On the sloping crown of a toy robot, a child's finger has to work a small switch that needs 1.6 N and 0.25 mm of travel. Heights count from the switch's circuit board: the 6 mm square housing ends at 3.7 mm with its rivets and the plunger at 5.0, and a rubber pad 4 mm across and 1 thick goes between plunger and button. Above it, a guide in the crown starts at 7.4 mm with a 5.6 mm bore that narrows by 1° a side, has a slot 1.3 mm wide and 2.1 mm high at its mouth, on the uphill side, and opens at 13.4 mm in a surface that slopes about 35°. A hard push or a tight carton mustn't harm the switch, nor may the button turn, fall out or hold the switch down; 100,000 a year.

The top has to match a slope, so the button is slanted at 33° and lies flush with the crown, where a carton can't lean on it. That makes its direction matter: a 1 mm wide key on the flange runs in the guide's slot.

It is a small ABS moulding, fed in from below. A 7 mm flange keeps it from coming out through the crown and stops 0.4 mm short of the guide, so the button floats and no tolerance presses the switch.

Below the flange, a skirt surrounds the pad. It lands on the switch's housing after 0.6 mm, which is past the 0.25 mm the switch needs; from there the housing takes a hard push instead of the plunger. The stem is about 5 mm across and tapers with its guide. A 2 mm core hole up the middle keeps the plastic from sinking.

CAD program (CadQuery, mm):

```python
"""Small button. About the middle of the seat of its pad; the top slopes down towards +x. Its skirt lands on the switch's housing."""

import math
import cadquery as cq

DRAFT, LONG_DRAFT = 1, 0.6  # degrees: on walls, ribs and posts; on core pins
LEAD_IN = 0.3  # at the mouth of a bore
SMALL_D = 5
KEY_W, KEY_OUT, KEY_H = 1, 0.9, 1.8  # keeps a button from turning
SMALL_TOP = 87.6
SMALL_SLOPE = 33
BUTTON_BOARD_Z = 74.2
FLANGE_T = 1
PAD_D, PAD_T, BUTTON_STOP = 4, 1, 0.6  # a rubber pad lies between button and switch, and the button lands after this stroke
TACT_SWITCH_H = 5  # height of the plunger's top over the board
TACT_SWITCH_HB = 3.5  # height of the body over the board


def taper(length, angle=DRAFT):
    return abs(length) * math.tan(math.radians(angle))


BUTTON_Z = BUTTON_BOARD_Z + TACT_SWITCH_H + PAD_T

top = SMALL_TOP - BUTTON_Z
skirt = BUTTON_BOARD_Z + TACT_SWITCH_HB + 0.2 + BUTTON_STOP - BUTTON_Z

# Flange and tapered post
flange_r = SMALL_D / 2 + 1
post_r = (SMALL_D - 0.2) / 2
post_end = top + 3
button = (
    cq.Workplane("XZ")
    .polyline([
        (0, skirt),
        (flange_r, skirt),
        (flange_r, FLANGE_T),
        (post_r + taper(post_end - FLANGE_T), FLANGE_T),
        (post_r, post_end),
        (0, post_end),
    ])
    .close()
    .revolve(360, (0, 0), (0, 1))
)

# Sloping top
above = (
    cq.Workplane("XY", origin=(0, 0, top))
    .transformed(rotate=(0, SMALL_SLOPE, 0))
    .rect(20, 20)
    .extrude(10)
)
button = button.cut(above).faces(">Z").edges().fillet(0.4)

# The rib on the -x side, standing on the flange
more = 2 * taper(KEY_H)
key = (
    cq.Workplane("XY", origin=(-SMALL_D / 2, 0, FLANGE_T))
    .rect(2 * KEY_OUT + more, KEY_W + more)
    .extrude(KEY_H, taper=DRAFT)
)
button = button.union(key)

# Bore for the pad with a lead-in at the mouth, and the hole that a core pin leaves, of diameter 2 half way in
bore_r = (PAD_D + 0.6) / 2
core_end = top - 2.2
core_taper = taper(core_end, LONG_DRAFT)
bore = (
    cq.Workplane("XZ")
    .polyline([
        (0, skirt),
        (bore_r + LEAD_IN, skirt),
        (bore_r, skirt + LEAD_IN),
        (bore_r, 0),
        (1 + core_taper / 2, 0),
        (1 - core_taper / 2, core_end),
        (0, core_end),
    ])
    .close()
    .revolve(360, (0, 0), (0, 1))
)

result = button.cut(bore)
```
